A drone's rotor head has live motor terminals on its flat outer face. They need a cover that sheds rain and spray and also carries a signal lamp.

Datum: the point where the head's tilt axis meets that face.
- Terminal block: 44 mm wide, from 62 to 95 mm below, standing 20.5 mm out, with 6.5 mm leads around it.
- Behind and below the block, the arm's open end: a 50 mm bore that reaches 132 mm below. Leads come out of it.
- Two M3 threads in the face, 18.5 mm either side, 29.5 mm below.
- Three motor leads come down past a 26.5 mm bearing flange at the datum, one outside the other, reaching 24 mm out from the face.
- An insulator behind the block has a cheek on each side, 34 mm from centre. They are centred 71 mm below, about 45 mm long at the face, 31 mm at their tips and 20 mm deep, and should close the cover's flanks.
- Lamp: lens 62 × 22 mm, upright; its board has screws 74 mm apart.
- Above, the motor's flat underside, 17 mm over the axis, tilts 25° fore and aft.
- Strong sun. 2,000 a year.

This is a deep shell with many details at 2,000 a year, so it is injection-moulded. ASA keeps its colour and toughness in sun.

The shell is 37 mm deep with 2.2 mm walls, which leaves about 14 mm over the terminals for leads and lamp board. It is 136 mm tall and 70 mm wide. It ends 3 mm below the tilt axis, so the tilting motor passes clear of it.

A notch in the top edge lets the bearing flange and the three leads in. Each flank has a tapered bay that the insulator's cheek fills; the taper lets the cover slide on and close the gap. The bays are open toward the rim, so the mould needs no side cores.

Two hollow posts run down to floors near the rim. Short M3 screws clamp there, on 2.2 mm of plastic lying on the head, instead of squeezing the whole depth.

The lens window is in the outer face, with two posts behind it for the lamp board.

CAD program (build123d, mm):

```python
"""Head cover. The origin lies on the head's face, 71 mm below the tilt axis; +y is up and +z points out of the face."""

import math
from functools import cache
from build123d import *

X = Vector(1, 0, 0)
Z = Vector(0, 0, 1)
BOTH = (1, -1)
CUT = Mode.SUBTRACT


def both_sides(half):
    """The corners of a symmetric outline, from those of its right half, listed upward."""
    return [*half, *[(-c[0], *c[1:]) for c in half[::-1] if c[0]]]


def oblong(length, width, r=0, at=(0, 0)):
    return [(at[0] + i * length / 2, at[1] + j * width / 2, r) for i, j in ((1, -1), (1, 1), (-1, 1), (-1, -1))]


def four(x, y):
    return [(i * x, j * y) for i in BOTH for j in BOTH]


def point(frame, *at):
    return (frame * Pos(Vector(*at))).position


SERVO_Z = -48
SERVO_SCREWS = [(y, SERVO_Z + z) for y, z in four(18.5, 18.5)]
HEAD_COVER = both_sides([(26, -68, 22), (35, -30, 40), (35, 30, 40), (29, 68, 22)])
HEAD_COVER_LEVELS, HEAD_COVER_Z = [(0, 0), (22, 1), (37, 14)], -71
COVER_WALL = 2.2
HEAD_COVER_BAY = (23, 16, 20)  # the bay in each flank that the terminal guard fills: half lengths, depth
LENS = (62, 22)
LAMP_SCREW_X = 37
LAMP_POST = 6.5
EAR_T = 3


def blended(points, radii, closed):
    """Straight lines through points, with an arc of the given radius in each corner."""
    stops = []
    for k, (here, r) in enumerate(zip(points, radii)):
        if not r:
            stops.append((here, None, here))
            continue
        back, on = (points[k - 1] - here).normalized(), (points[(k + 1) % len(points)] - here).normalized()
        half = math.radians(back.get_angle(on)) / 2
        stops.append((here + back * (r / math.tan(half)), here + (back + on).normalized() * (r / math.sin(half) - r), here + on * (r / math.tan(half))))
    edges = []
    for k, (start, middle, end) in enumerate(stops):
        if middle is not None:
            edges.append(Edge.make_three_point_arc(start, middle, end))
        if closed or k + 1 < len(stops):
            edges.append(Edge.make_line(end, stops[(k + 1) % len(stops)][0]))
    return Wire(edges)


def outline(corners, plane=Plane.XY):
    """A sketch face from corners (u, v) or (u, v, radius)."""
    if sum(a[0] * b[1] - a[1] * b[0] for a, b in zip(corners, [*corners[1:], corners[0]])) < 0:
        corners = corners[::-1]
    return Face(blended([plane.from_local_coords((*c[:2], 0)) for c in corners], [c[2] if len(c) > 2 else 0 for c in corners], True))


def inset(corners, by):
    """An anticlockwise outline moved inward."""
    moved = []
    for k, c in enumerate(corners):
        here = Vector(*c[:2])
        a, b = (here - Vector(*corners[k - 1][:2])).normalized(), (Vector(*corners[(k + 1) % len(corners)][:2]) - here).normalized()
        to = here + Z.cross(a + b) * (by / (1 + a.dot(b)))
        moved.append((to.X, to.Y, max(c[2] - math.copysign(1, a.cross(b).Z) * by, 0.4) if len(c) > 2 and c[2] else 0))
    return moved


def tapered(corners, levels, plane=Plane.XY):
    """A drafted solid: the outline, moved inward at each (height, inset) of levels."""
    return Solid.make_loft([outline(inset(corners, by), plane.offset(h)).outer_wire() for h, by in levels], ruled=True)


def room(corners, levels, wall):
    """The inside of a cup of that wall, open below."""
    slopes = [(b[1] - a[1]) / (b[0] - a[0]) for a, b in zip(levels, levels[1:])]
    inner = [(-1, levels[0][1] - slopes[0] + wall * math.hypot(1, slopes[0]))]
    for (h, by), a, b in zip(levels[1:], map(math.atan, slopes), map(math.atan, slopes[1:])):
        reach = wall / math.cos((b - a) / 2)
        inner.append((h - reach * math.sin((a + b) / 2), by + reach * math.cos((a + b) / 2)))
    inner.append((levels[-1][0] - wall, levels[-1][1] + wall * (math.hypot(1, slopes[-1]) - slopes[-1])))
    return crowned(tapered(corners, inner), 1)


def crowned(solid, r):
    return solid.fillet(r, solid.faces().sort_by(Axis.Z)[-1].edges())


def cup(corners, levels, wall, ears=(), ear_h=EAR_T, ear_d=13):
    """A drafted shell, open at z = 0, with round ears outside its rim."""
    add(crowned(tapered(corners, levels), wall + 1))
    for x, y in ears:
        boss((x, y, 0), Z, ear_d, ear_h)
    add(room(corners, levels, wall), mode=CUT)


def pad(corners, plane, start, end, mode=Mode.ADD):
    extrude(outline(corners, plane.offset(start)), end - start, dir=plane.z_dir, mode=mode)


def rod(at, along, d, length, mode=Mode.ADD):
    add(Solid.make_cylinder(d / 2, length, Plane(Vector(at), z_dir=along)), mode=mode)


def boss(at, along, d, length, draft=1.5, mode=Mode.ADD):
    """A drafted post, d across at its root."""
    add(Solid.make_cone(d / 2, d / 2 - length * math.tan(math.radians(draft)), length, Plane(Vector(at), z_dir=along)), mode=mode)


def screw_wells(places, corners, levels, d=10.6, hole=3.4):
    """Hollow posts from a cup's outside down to its rim, each with a floor for a screw's head."""
    top = levels[-1][0] + 1
    skin = room(corners, levels, COVER_WALL / 2)
    for x, y in places:
        add(Solid.make_cone(d / 2, d / 2 + top * 0.014, top, Plane((x, y, 0))) & skin)
        boss((x, y, COVER_WALL), Z, d - 4, top, -0.8, CUT)
        rod((x, y, -1), Z, hole, 5, CUT)


def lamp_seat(frame):
    """A window for the lens and two posts for the lamp board; the frame lies on the cover's inner face."""
    pad(oblong(LENS[0] + 0.2, LENS[1] + 0.2, 9.1), Plane(frame), -0.5, COVER_WALL + 1, CUT)
    for i in BOTH:
        boss(point(frame, i * LAMP_SCREW_X, 0, 0.5), -Z, 6.4, LAMP_POST + 0.5, 1)
        rod(point(frame, i * LAMP_SCREW_X, 0, 0), -Z, 2.3, LAMP_POST + 1, CUT)


HEAD_COVER_SCREWS = [(y, z - HEAD_COVER_Z) for y, z in SERVO_SCREWS if z > SERVO_Z]
HEAD_LAMP = Pos(0, 0, HEAD_COVER_LEVELS[-1][0] - COVER_WALL) * Rot(0, 0, 90)


def head_cover_notches():
    """Room for the tilt bearing's flange and the motor's leads, and the bay in each flank."""
    wide, narrow, depth = HEAD_COVER_BAY
    bay = outline(both_sides([(wide + (wide - narrow) / depth, -1), (narrow, depth, 2)]), Plane.YZ.offset(-50))
    return [tapered(oblong(29, 22, 3, (0, HEAD_COVER[3][1] - 1)), [(-1, 0), (25, 1)]), Solid.extrude(bay, X * 100)]


@cache
def make_head_cover():
    with BuildPart() as cover:
        cup(HEAD_COVER, HEAD_COVER_LEVELS, COVER_WALL)
        add(head_cover_notches(), mode=CUT)
        screw_wells(HEAD_COVER_SCREWS, HEAD_COVER, HEAD_COVER_LEVELS)
        lamp_seat(HEAD_LAMP)
    return cover.part


result = make_head_cover()
```
